- 50 a year, for the drive that moves a mask aligner's microscope bridge.
- The part carries the free end of a lead screw, 8 mm thick and 410 mm long. The motor at the other end takes the thrust.
- Datum: the screw's axis, at the plane of its tip.
- Bush: sintered bronze, 12 mm outside and 12 mm long, to be pressed in flush with the tip.
- Wall: a flat, upright face 22 mm beside the axis and parallel to it. The wall is 20 mm thick and can be drilled and reached from its far side.
- Room: the travelling nut's screw heads stop 19.5 mm behind the tip. A switch on the wall begins 34 mm below the axis.
- Load: half the screw's 144 g, 0.7 N. It turns at up to 80 mm/s / 8 mm lead = 10 turns a second.
- Clean room, 18 to 24 °C.

With 0.7 N to carry, strength decides nothing here. What counts is that the bush sits 22 mm from the wall and square to the screw.

I mill a small block from 6061 plate, anodise it and ream the bush's seat. It is 12 mm thick, so the bush is held over its whole length and the block stays 7.5 mm clear of the nut's screw heads in normal travel.

The block is 34 mm deep from the wall, which leaves 6 mm of metal beyond the bush. It is 36 mm high, and its two outer corners are rounded to 8 mm.

Two M4 screws come through the wall from outside, 12 mm above and below the axis. There the threaded holes end more than 7 mm from the bush's seat, and no flange is needed in the bridge's way.

The model, in build123d:

```python
"""Screw support.

Sizes count from the machine's planes: x = 0 on the wafer's axis, y = 0 at the cabinet's front, z = 0 on the floor.
The finished part's origin is the middle of its underside. From there the screw's axis runs along y at x = -5, z = 18, its tip lies at y = -6, and the wall's face at x = 17.
"""

from copy import copy
from build123d import *

UP = (0, 0, 1)
LEFT = (-1, 0, 0)
RIGHT = (1, 0, 0)
FRONT = (0, -1, 0)
BACK = (0, 1, 0)
ORIGIN = (0, 0, 0)
CUT = Mode.SUBTRACT
PITCH = {3: 0.5, 4: 0.7, 5: 0.8, 6: 1, 8: 1.25, 12: 1.75}
SCREW_LENGTHS = (6, 8, 10, 12, 16, 20, 25, 30, 35, 40, 45, 50, 55, 60, 65, 70)


class Span:
    """The room that a piece takes: (from, to) along each axis, or one number for that much to both sides."""

    def __init__(self, x, y, z):
        self.x, self.y, self.z = (tuple(sorted(a)) if isinstance(a, tuple) else (-a, a) for a in (x, y, z))
        (self.x0, self.x1), (self.y0, self.y1), (self.z0, self.z1) = self.x, self.y, self.z
        self.xm, self.ym, self.zm = (sum(a) / 2 for a in (self.x, self.y, self.z))
        self.size = self.dx, self.dy, self.dz = tuple(b - a for a, b in (self.x, self.y, self.z))
        self.origin = (self.xm, self.ym, self.z0)


class Screws:
    """A pattern of screws. The points lie on the tapped face, way points to the heads, grip is what they clamp, sink the counterbore."""

    def __init__(self, d, points, way, grip, sink=0, bite=None, head="Cap", length=None):
        self.d, self.grip, self.sink, self.head = d, grip, sink, head
        self.length = length or next(n for n in SCREW_LENGTHS if n >= grip + (bite or 1.4 * d))
        self.seats = [facing(point, way) for point in points]

    def on(self, *places):
        """The same pattern at each of these places."""
        moved = copy(self)
        moved.seats = [place * seat for place in places for seat in self.seats]
        return moved


def facing(point, way, across=None):
    """A place whose z axis points that way."""
    return Plane(point, x_dir=across or (BACK if abs(Vector(way).normalized().X) > 0.999 else Vector(way).cross(Vector(RIGHT)).cross(Vector(way))), z_dir=way).location


def grid(xs, ys, zs):
    many = lambda a: a if isinstance(a, (tuple, list, range)) else (a,)
    return [(x, y, z) for x in many(xs) for y in many(ys) for z in many(zs)]


def pair(half, middle=0):
    return (middle - half, middle + half)


def at(span):
    return Pos(span.origin)


TABLE = Span((-623, 550), (-40, 960), (668, 730))
PLATE = 12
NUT_SEAT = 10
FEED_H = 22
NUT_BLOCK, NUT_BOSS = Span(NUT_SEAT, (-12, 42), (8.5, 34)), 12  # it passes 0.5 over the limit switches
ALONG_FEED = facing((0, 0, FEED_H), RIGHT)
SENSOR = Span(4, (-19, 4), (0, 8))


class Feed:
    """A lead screw motor on its bracket, with the nut that far along it, pushing a plate on its left (1) or right (-1). The nut block meets a limit switch at each end."""

    def __init__(self, place, reach, hand, travel=0, socket_turn=0, limit_turn=0):
        self.bracket, self.motor = place, place * ALONG_FEED * Rot(0, 0, socket_turn)
        self.nut = place * ALONG_FEED * Pos(0, 0, reach) * Rot(0, 0, 45 - 45 * hand)
        self.block = place * Pos(reach, 0, 0) * Rot(0, 0, 90 - 90 * hand)
        self.limits = [self.block * Pos(x, NUT_BOSS / 2, 0) * Rot(0, 0, limit_turn) for x in pair(travel + NUT_BLOCK.x1)]


WALL = Span((210, 230), (6, 950), (TABLE.z1, 1239))
BRIDGE_SCREW = 410
SHAFT_Z = 1060
BUSH_AXIS = 21
BRIDGE_FOOT = Span(208, (476, 572), (SHAFT_Z + BUSH_AXIS, SHAFT_Z + BUSH_AXIS + PLATE))
BRIDGE_BEAM = Span(WALL.x0 - SENSOR.dz - 1, (BRIDGE_FOOT.y0, 491), (BRIDGE_FOOT.z1, 1235))
BRIDGE_MOTOR_Y, BRIDGE_MOTOR_Z = 540, 1150
BRIDGE_FEED = Feed(facing((WALL.x0, BRIDGE_MOTOR_Y, BRIDGE_MOTOR_Z), LEFT, FRONT), BRIDGE_MOTOR_Y - BRIDGE_BEAM.y0 - NUT_SEAT, 1, socket_turn=-90)
SUPPORT_BUSH = (12, 12)  # sintered bush at the screw's far end
SUPPORT = Span((WALL.x0 - FEED_H - 12, WALL.x0), (BRIDGE_MOTOR_Y - BRIDGE_SCREW, BRIDGE_MOTOR_Y - BRIDGE_SCREW + SUPPORT_BUSH[1]), pair(18, BRIDGE_MOTOR_Z))
SUPPORT_SEAT = BRIDGE_FEED.motor * Pos(0, 0, BRIDGE_SCREW - SUPPORT.dy)
SUPPORT_SCREWS = Screws(4, grid(WALL.x0, SUPPORT.ym, pair(12, SUPPORT.zm)), RIGHT, WALL.dx)


def about(span):
    """Inside this, sizes count from the machine's planes, and the piece grows about its own origin."""
    return Locations(at(span).inverse())


def outline_face(points):
    """A face through corners (u, v) or (u, v, radius)."""
    with BuildSketch() as sketch:
        with BuildLine():
            Polyline(*[p[:2] for p in points], close=True)
        make_face()
        for u, v, radius in (p for p in points if len(p) > 2 and p[2]):
            fillet(sketch.vertices().sort_by_distance((u, v, 0))[0], radius)
    return sketch.face()


def prism(axis, points, ends, mode=Mode.ADD):
    """An outline extruded along an axis. Its corners are (y, z) along X, (x, z) along Y and (x, y) along Z."""
    plane, way = {"X": (Plane.YZ.offset(ends[0]), RIGHT), "Y": (Plane.XZ.offset(-ends[0]), BACK), "Z": (Plane.XY.offset(ends[0]), UP)}[axis]
    add(Solid.extrude(plane * outline_face(points), Vector(way) * (ends[1] - ends[0])), mode=mode)


def rod(d, ends, places=(ORIGIN,), way=UP, mode=Mode.ADD):
    """Cylinders from one end to the other, measured from each point that way, or along each place's z axis."""
    places = [p if isinstance(p, Location) else facing(p, way) for p in places]
    add([Solid.make_cylinder(d / 2, ends[1] - ends[0], Plane(p * Pos(0, 0, ends[0]))) for p in places], mode=mode)


def bore(d, ends, places=(ORIGIN,), way=UP):
    rod(d, ends, places, way, CUT)


def tap(*patterns, through=0):
    """Tapped holes for these screws: the thread runs two pitches past the tip and the drill two further, or right through a plate that thick."""
    for screws in patterns:
        pitch = PITCH[screws.d]
        depth = through or screws.length - screws.grip + 2 * pitch
        bore(screws.d, (-depth, 0), screws.seats)
        if not through:
            bore(screws.d - pitch, (-depth - 2 * pitch, -depth), screws.seats)


s = SUPPORT
with BuildPart() as part, about(s):
    prism("Y", [(s.x0, s.z0, 8), (s.x1, s.z0), (s.x1, s.z1), (s.x0, s.z1, 8)], s.y)
    bore(SUPPORT_BUSH[0], (0, s.dy), [SUPPORT_SEAT])
    tap(SUPPORT_SCREWS)

result = part.part
```
